This is the upright at a front corner of a welded, rope-hung cabinet frame, 916 mm high. Rails 40 mm square join it at top and bottom. Heights count from its lower end.

On the outer side, M5 screws hold the end walls at 60, 420, 550 and 830. On the side toward the doors, M5 screws hold two hinges at 418, 462, 776 and 820. Both rows lie 20 mm behind the cabinet's front plane. Once the frame is welded, nobody can reach inside the post.

A hoist plate welded to it can load it with 3.8 kN vertically, along a line 53 mm outboard of the post's axis. It works outdoors. We need 40 a year.

The load is offset, so the post must resist bending as well as pull. A closed section does that and gives flat faces for walls and hinges. I use S235 tube, 40 × 40 × 2 mm, which matches the rails, sawn to 916 mm and drilled in a jig. It is welded into the frame and powder coated with it.

Eight 7 mm holes, each through one wall only, take M5 rivet nuts set from outside. A 2 mm wall alone would give an M5 thread only two and a half turns.

The holes at 418 and 420 almost face each other. Nuts 11 mm long still leave 18 mm between their ends. That is also the weakest section: 3.8 kN × 53 mm = 201 N m, over about 3,000 mm³, gives 68 MPa. The direct pull adds 14 MPa. S235 yields at 235 MPa.

The part in FreeCAD (millimetres):

```python
"""Front post. The origin is at mid-height, 458 above the lower end; the outer side faces -Y."""

import FreeCAD as App
import Part
from FreeCAD import Vector

SIDES = (-1, 1)  # below and above a hinge's middle
PY = Vector(0, 1, 0)
NY = Vector(0, -1, 0)
DEPTH = 580
HEIGHT = 916
TUBE = 40
TUBE_WALL = 2
TUBE_R = 4
FRONT_X = DEPTH - TUBE / 2
MIDDLE = HEIGHT / 2
RIVET_NUT_D = 7
UPPER_SCREWS = [(x, z) for x in (95, FRONT_X) for z in (550, 830)]
LOWER_SCREWS = [(95, 487), (FRONT_X, 60), (FRONT_X, 420)]
HINGE_Z = (440, 798)
HINGE_PITCH = 44


def bore(shape, d, starts, way, depth):
    return shape.cut([Part.makeCylinder(d / 2, depth, Vector(*start), way) for start in starts])


def rounded_bar(length, w, h, r):
    bar = Part.makeBox(w, h, length, Vector(-w / 2, -h / 2, -length / 2))
    return bar.makeFillet(r, [e for e in bar.Edges if e.BoundBox.ZLength > length / 2])


def tube(length, w=TUBE, h=TUBE):
    """Hollow section along Z about the origin; w lies along X."""
    outer = rounded_bar(length, w, h, TUBE_R)
    inner = rounded_bar(length, w - 2 * TUBE_WALL, h - 2 * TUBE_WALL, TUBE_R - TUBE_WALL)
    return outer.cut(inner)


HALF = TUBE / 2

post = tube(HEIGHT)
post = bore(post, RIVET_NUT_D, [(0, -HALF, z - MIDDLE) for x, z in UPPER_SCREWS + LOWER_SCREWS if x == FRONT_X], PY, TUBE_WALL)
post = bore(post, RIVET_NUT_D, [(0, HALF, z + s * HINGE_PITCH / 2 - MIDDLE) for z in HINGE_Z for s in SIDES], NY, TUBE_WALL)

result = post
Part.show(result)
```
